- Stiffens one side of a lifting hood with a 4 mm ABS skin. The hood closes over a patient's arm and rests on a sill along its lower edge.
- Datum: the hood's hinge axis, x to the rear, y up. In this part's plane the skin's outside passes (-548, -482), (-504, -186), (-420, -53), (-342, -6), (-238, 22) and (-88, 37); the lowest stretch is straight.
- The sill laps 17 mm up behind the skin from the hood's edge, which lies 31 mm below the first point.
- A flat hinge arm stands beside it, with M4 threads at x -210, -160 and -110, y 11.
- Someone leans on the hood's middle with 250 N; half comes to each side. It should give less than 5 mm.
- No marks may show outside.
- 200 a year.

A 4 mm skin is limp, and nothing may show on its face, so the stiffness has to be glued on from behind. I use ABS like the skin: it bonds well and grows with it, where a metal rib would pull the surface wavy in the heat.

The rib is milled from 10 mm sheet; a laser would melt and char ABS this thick and draw poisonous fumes from it. Its outer edge follows the skin 4.15 mm inside the show face, which is the skin plus a glue line, and it is 40 mm deep all along. It ends clear of the sill.

With a 40 mm strip of skin acting with it, the section has about 110,000 mm⁴. A load of 125 N at the middle of the 610 mm between sill and arm then bends it about 2.5 mm.

Three 5.5 mm holes take the arm's M4 screws. The 0.75 mm of play all round lets the rib settle on the skin before they are tightened.

The part in build123d (millimetres):

```python
"""Hood rib. About the hood's pivot, with x to the rear; screwed to an arm and bonded under the hood down to just above the sill"""

import math
from build123d import *

WALL = 4
BOND = 0.15  # glue line between skin and rib
BAY_X = 337
PORT_Y, PORT_Z, PORT_TILT = -345, 1009, 7.5
BONNET = [
    (-320, 630, 0), (-335, 690, 0), (-346, 760, 0), (-360, 815, 0),
    *[(PORT_Y + (z - PORT_Z) * math.tan(math.radians(PORT_TILT)), z, 0) for z in (850, 875, 940, 1010, 1080, 1140, 1175)],
    (-311, 1255, 2), (-279, 1325, 7), (-228, 1388, 10), (-150, 1436, 14), (-50, 1461, 14), (100, 1475, 12), (300, 1488, 9),
    (450, 1492, 7), (530, 1492, 5), (572, 1478, 0), (595, 1440, 0), (600, 1400, 0),
]
HOOD_PIVOT = (196, 1440)
HOOD_ARM_X = 290
HOOD_ARM_T = 12
HOOD_RIB = (10, 40)
HOOD_RIB_SCREWS = (-210, -160, -110)
HOOD_RIB_X = HOOD_ARM_X + (HOOD_ARM_T + HOOD_RIB[0]) / 2
Z = Vector(0, 0, 1)
CLEAR = {2: 2.4, 3: 3.4, 4: 4.5, 5: 5.5, 6: 6.6}


def grid(xs, ys, zs):
    """All points of the given coordinates; each is one number or several."""
    xs, ys, zs = ((v,) if isinstance(v, (int, float)) else v for v in (xs, ys, zs))
    return [(x, y, z) for x in xs for y in ys for z in zs]


def boss(d, points, way, length, mode=Mode.ADD):
    with Locations([Plane(p, z_dir=way) for p in points]):
        Cylinder(d / 2, length, align=(Align.CENTER, Align.CENTER, Align.MIN), mode=mode)


def bore(d, points, into, depth, lead_in=0):
    boss(d, points, into, depth, Mode.SUBTRACT)
    if lead_in:
        with Locations([Plane(p, z_dir=into) for p in points]):
            Cone(d / 2 + lead_in, d / 2, lead_in, align=(Align.CENTER, Align.CENTER, Align.MIN), mode=Mode.SUBTRACT)


def blend(points, u):
    """A point of the cubic B-spline over a ring of control points."""
    i = math.floor(u)
    t = u - i
    weights = ((1 - t) ** 3, 3 * t**3 - 6 * t * t + 4, -3 * t**3 + 3 * t * t + 3 * t + 1, t**3)
    return tuple(sum(w * points[(i + k - 1) % len(points)][c] for k, w in enumerate(weights)) / 6 for c in range(len(points[0])))


def hood_rib_screws(z):
    return grid(HOOD_RIB_SCREWS, 11, z)


share = 1 - ((HOOD_RIB_X + HOOD_RIB[0] / 2) / BAY_X) ** 2
line = [(y - HOOD_PIVOT[0], z + crown * share - HOOD_PIVOT[1]) for y, z, crown in BONNET]
skin = [(Vector(blend(line, u)), (Vector(blend(line, u + 1e-4)) - Vector(blend(line, u))).normalized().rotate(Axis.Z, -90)) for u in (k / 4 for k in range(25, 65))]
outer, inner = ([at + inward * (WALL + BOND + depth) for at, inward in skin] for depth in (0, HOOD_RIB[1]))
with BuildPart() as rib:
    with BuildSketch():
        with BuildLine():
            Spline(outer)
            Spline(inner)
            Line(outer[0], inner[0])
            Line(outer[-1], inner[-1])
        make_face()
    extrude(amount=HOOD_RIB[0] / 2, both=True)
    bore(CLEAR[5], hood_rib_screws(-HOOD_RIB[0] / 2), Z, HOOD_RIB[0])

result = rib.part
```
